The front of a field robot's weather cover has to shed rain, carry the emergency stop and leave a gap in its middle for a sloping display console 280 wide. With the datum on the ground in the middle of the machine (x left, y back, z up, mm), it rests on a hull rim at z 385 that ends at y −320 and, on either side, at x ±282, where the hull's sills stand 3 higher; it stands with its inner face at y −358, and meets the deck's front edge at y −185, z 743 from x ±140 to ±403; the corner panels beside it run from (±313, −358), upright to z 587, and on to (±403, −185, 743). The stop button has a 22 mount and a 60 plate, and sits on the left slope, 224 from the middle and 130 up the slope from z 587; expect a hard slap of the hand, and ten covers a year.

Rain runs down the two slopes and over the brow at z 587, so that edge should be a bend and not a weld. Upright wall, both slopes and the foot flange are therefore one sheet of 5052, 2 mm thick, laser-cut and folded at an inside radius of 2.

The neighbours set the slopes: 156 mm of rise over 173 mm of depth is 42°. Each widens from x 313 to 403 to follow the corner panel. Between them the wall stops 1 mm below the brow, clear of the bends, and the console closes the gap.

The foot flange turns in and lies on the hull's rim, with a 2 mm notch at each end of its bend. The stop button gets a 22.5 mm hole. Long cut edges are brushed to 0.3 mm so that the powder coat holds; only the inner edge along the deck, where that weld has its root, stays square.

CAD program (FreeCAD, mm):

```python
"""Shell front. The front wall with both shoulders, and a flange that lies on the hull."""

import math
import FreeCAD as App
import Part
from FreeCAD import Vector

SIDES = (1, -1)  # left, right
X = Vector(1, 0, 0)
Y = Vector(0, 1, 0)
Z = Vector(0, 0, 1)
EDGE = 0.3
BROKEN_FROM = 15  # on the large outside sheets, cut edges longer than this are drawn as they are brushed, broken by EDGE
HULL_TOP = 385
LIP_FRONT = -320
SHELL_T, SHELL_X, DECK_IN = 2, 403, 743
SHELL_FRONT, SHELL_FRONT_X, BROW_Z, CREST_Y = -358, 313, 587, -185
CONSOLE_X = 140
FLANGE_XS = (280, 289)
STOP_X, STOP_UP, PANEL_THREAD = 224, 130, 22
SHOULDER_ANGLE = math.degrees(math.atan2(DECK_IN - BROW_Z, CREST_Y - SHELL_FRONT))
SHOULDER_LENGTH = math.hypot(DECK_IN - BROW_Z, CREST_Y - SHELL_FRONT)
BEND_R = SHELL_T  # inside radius


def cut_edges(wall, roots=()):
    """The long edges of a flat wall, on both of its faces, but for those at `roots`, where a bend or a weld begins."""
    faces = sorted(wall.Faces, key=lambda face: face.Area)[-2:]
    return [
        edge
        for face in faces
        for edge in face.OuterWire.Edges
        if edge.Length > BROKEN_FROM
        and all(root.distToShape(Part.Vertex(edge.CenterOfMass))[0] > 1e-3 for root in roots)
    ]


def flat_wall(points, out, roots):
    """A flat wall with its metal on the side `out` of the outline, and its cut edges broken."""
    slab = Part.Face(Part.makePolygon(points + points[:1])).extrude(out * SHELL_T)
    return slab.makeChamfer(EDGE, cut_edges(slab, roots))


def bend_root(x1, x2, z):
    """The section through the front wall where a bend begins."""
    inside, outside = SHELL_FRONT, SHELL_FRONT - SHELL_T
    corners = [(x1, inside), (x2, inside), (x2, outside), (x1, outside), (x1, inside)]
    return Part.Face(Part.makePolygon([Vector(x, y, z) for x, y in corners]))


# The slope of the shoulders, on their inside, starts at the brow
SLOPE = App.Placement(Vector(0, SHELL_FRONT, BROW_Z), App.Rotation(X, SHOULDER_ANGLE))
FLANGE_Z = HULL_TOP + SHELL_T

# where the shoulders are welded to the deck
CREST_SEAM = Part.makeLine(Vector(-SHELL_X, CREST_Y, DECK_IN), Vector(SHELL_X, CREST_Y, DECK_IN))

# Bends
brow_angle = 90 - SHOULDER_ANGLE
brow_back = BEND_R * math.tan(math.radians(brow_angle) / 2)
brow_z = BROW_Z - brow_back
brow_axis = Vector(0, SHELL_FRONT + BEND_R, brow_z)
brow_roots = [bend_root(*sorted((s * CONSOLE_X, s * SHELL_FRONT_X)), brow_z) for s in SIDES]
brow_bends = [root.revolve(brow_axis, -X, brow_angle) for root in brow_roots]

hem_z = FLANGE_Z + BEND_R
hem_axis = Vector(0, SHELL_FRONT + BEND_R, hem_z)
hem_root = bend_root(-FLANGE_XS[0], FLANGE_XS[0], hem_z)
hem_bend = hem_root.revolve(hem_axis, X, 90)

# Front wall, its lower edge notched each side of the flange
notch_x = FLANGE_XS[0] + SHELL_T
half = [
    (notch_x, hem_z),
    (notch_x, HULL_TOP),
    (SHELL_FRONT_X, HULL_TOP),
    (SHELL_FRONT_X, brow_z),
    (CONSOLE_X, brow_z),
    (CONSOLE_X, BROW_Z - 1),  # the middle stays under the shoulders' bend
]
outline = half + [(-x, z) for x, z in reversed(half)]
front = flat_wall([Vector(x, SHELL_FRONT, z) for x, z in outline], -Y, brow_roots + [hem_root])

# Shoulders
root_x = SHELL_FRONT_X + (SHELL_X - SHELL_FRONT_X) * brow_back / SHOULDER_LENGTH
shoulders = []
for s, root in zip(SIDES, brow_roots):
    corners = [(CONSOLE_X, brow_back), (root_x, brow_back), (SHELL_X, SHOULDER_LENGTH), (CONSOLE_X, SHOULDER_LENGTH)]
    points = [SLOPE.multVec(Vector(s * x, up, 0)) for x, up in corners]
    roots = [root.rotated(brow_axis, -X, brow_angle), CREST_SEAM]
    shoulders.append(flat_wall(points, SLOPE.Rotation.multVec(Z), roots))

# Flange
x, y = FLANGE_XS[0], SHELL_FRONT + BEND_R
points = [Vector(-x, y, FLANGE_Z), Vector(x, y, FLANGE_Z), Vector(x, LIP_FRONT, FLANGE_Z), Vector(-x, LIP_FRONT, FLANGE_Z)]
hem_flange = flat_wall(points, -Z, [hem_root.rotated(hem_axis, X, 90)])

part = front.multiFuse(brow_bends + shoulders + [hem_bend, hem_flange]).removeSplitter()

stop = Part.makeCylinder((PANEL_THREAD + 0.5) / 2, SHELL_T, Vector(STOP_X, STOP_UP, 0))  # IEC 60947-5-1, 22 mm
part = part.cut(stop.transformed(SLOPE.toMatrix()))

result = part
Part.show(result)
```
